- The plain pivot on one side of a small tilting camera; a servo drives the other side.
- Datum: the camera's side face, in ABS, with a 3.3 mm hole and an M3 nut trapped behind it.
- Upright: 3 mm acrylic (±0.15), its inner face 9 mm from the datum, with a 4.7 mm hole on the tilt axis.
- It goes in from outside, after the camera stands between its uprights. It turns with the camera and must never clamp the upright.
- Motion: 90 degrees each way, slowly, dry.
- Load: pupils lift the 900 g car by its camera; half of that, 4.5 N, comes here.
- 5,000 a year.

Brass runs dry on acrylic and turns quickly from bar, so this is a plain turned tube in C360.

Its length decides whether the camera can move. Camera face to the upright's outer face is 9 + 3 = 12 mm. The sleeve is 13 mm long, so an M3 screw clamps it hard against the camera while the screw's head stays 1 mm off the upright, or 0.85 mm with the thickest sheet.

The outside is 4.5 mm, 0.2 mm under the hole. The bore is 3.1 mm, close on the screw. That leaves a 0.7 mm wall. Under 4.5 N, 10.5 mm from the camera, the tube alone sees 47 N mm / 6.9 mm³ = 7 MPa.

A 0.3 mm chamfer on the end that goes in first finds the hole. It also narrows the ring that presses on the ABS to about 0.3 mm, so the screw should be locked rather than driven tight.

The part in FreeCAD (millimetres):

```python
"""Pivot sleeve. z = 0 is the end under the screw's head; the chamfered end, at z = PIVOT_L, stands on the camera's face."""

import FreeCAD as App
import Part
from FreeCAD import Vector

SHEET = 3
CHEEK_IN = 28.5
CAMERA_W = 39
PIVOT_D = 4.5
PIVOT_BORE = 3.1
PIVOT_PLAY = 1
PIVOT_CHAMFER = 0.3
PIVOT_L = CHEEK_IN + SHEET + PIVOT_PLAY - CAMERA_W / 2

sleeve = Part.makeCylinder(PIVOT_D / 2, PIVOT_L)
top = [e for e in sleeve.Edges if e.BoundBox.ZMin > PIVOT_L - 0.01]
sleeve = sleeve.makeChamfer(PIVOT_CHAMFER, top)
sleeve = sleeve.cut(Part.makeCylinder(PIVOT_BORE / 2, PIVOT_L))

result = sleeve
Part.show(result)
```
